A kettle lid is pulled out by a bright two-part knob, and this is the lower part, between the lid and a faceted eight-sided crown. The lid's top is flat out to 16.5 mm from the axis and has two pegs, 3 mm across and 2 mm high, on an 11 mm radius; the crown is 42 mm across corners, with an eight-sided recess 37.6 mm across corners in its underside. One 3.5 mm screw, 25 mm long, comes up the middle with its head bearing 4 mm below the lid's top face and needs 10 mm of thread in the crown. Fingers pull with up to 25 N in steam, and 200,000 knobs are made a year.

The screw sets the height: 25 mm less 4 mm in the lid and 10 mm in the crown leaves 11 mm. The part widens over that height from 31 to 42 mm across corners, so fingers find a slope to pull on, and the narrow end stays on the lid's flat.

ABS takes chrome plating well, so I mould it in that and plate it. The outside widens steadily upward and the hollow opens the same way, so a simple mould parted at the upper edge releases both without a slide.

A spigot 1.5 mm high and 37 mm across corners centres the crown. A boss round the screw, 7.4 mm across at its top, takes the clamping force to the crown, so the thin walls don't. Two 3.4 mm holes drop over the lid's pegs and keep the knob from turning its own screw loose.

The part in FreeCAD (millimetres):

```python
"""Knob foot."""

from math import cos, pi, radians, sin, tan
import FreeCAD as App
import Part
from FreeCAD import Vector

WALL = 2
ST35 = (2.8, 4, 7.4, 7.5)
KNOB_PEG_R = 11
KNOB_PEG_D = 3
KNOB_R = 21
KNOB_FOOT_R = 15.5
KNOB_FOOT_H = 11


def octagon(r, z):
    """An octagonal wire at height z, r from its centre to its corners."""
    points = [Vector(r * cos(i * pi / 4), r * sin(i * pi / 4), z) for i in range(8)]
    return Part.makePolygon(points + points[:1])


def pin(d, tip, root, draft=0.6):
    """A drafted boss or core pin along z, d across at its tip."""
    length = abs(root - tip)
    return Part.makeCone(
        d / 2,
        d / 2 + length * tan(radians(draft)),
        length,
        Vector(0, 0, tip),
        Vector(0, 0, root - tip),
    )


foot = Part.makeLoft(
    [octagon(KNOB_FOOT_R, 0), octagon(KNOB_R, KNOB_FOOT_H)], True, True
)

# spigot for the crown
spigot_r = KNOB_R - 2.5
spigot_h = 1.5
bottom = octagon(spigot_r, KNOB_FOOT_H)
top = octagon(
    spigot_r - spigot_h * tan(radians(3)) / cos(pi / 8), KNOB_FOOT_H + spigot_h
)
b = [v.Point for v in bottom.OrderedVertexes]
t = [v.Point for v in top.OrderedVertexes]
faces = [Part.Face(bottom), Part.Face(top)]
for i in range(8):
    j = (i + 1) % 8
    faces.append(Part.Face(Part.makePolygon([b[i], b[j], t[j], t[i], b[i]])))
spigot = Part.Solid(Part.Shell(faces))

hollow = Part.makeLoft(
    [
        octagon(KNOB_FOOT_R - 1.3, WALL),
        octagon(KNOB_R - 4, KNOB_FOOT_H - 3),
        octagon(KNOB_R - 3.8, KNOB_FOOT_H + 1.5),
    ],
    True,
    True,
)

# for the lid's pegs
peg_holes = [
    Part.makeCylinder(KNOB_PEG_D / 2 + 0.2, KNOB_FOOT_H, Vector(0, y, 0))
    for y in (KNOB_PEG_R, -KNOB_PEG_R)
]

result = (
    foot.fuse(spigot)
    .cut(hollow)
    .fuse(pin(ST35[2], KNOB_FOOT_H, WALL))
    .cut(pin(ST35[1], KNOB_FOOT_H, 0))
    .cut(peg_holes)
)
Part.show(result)
```
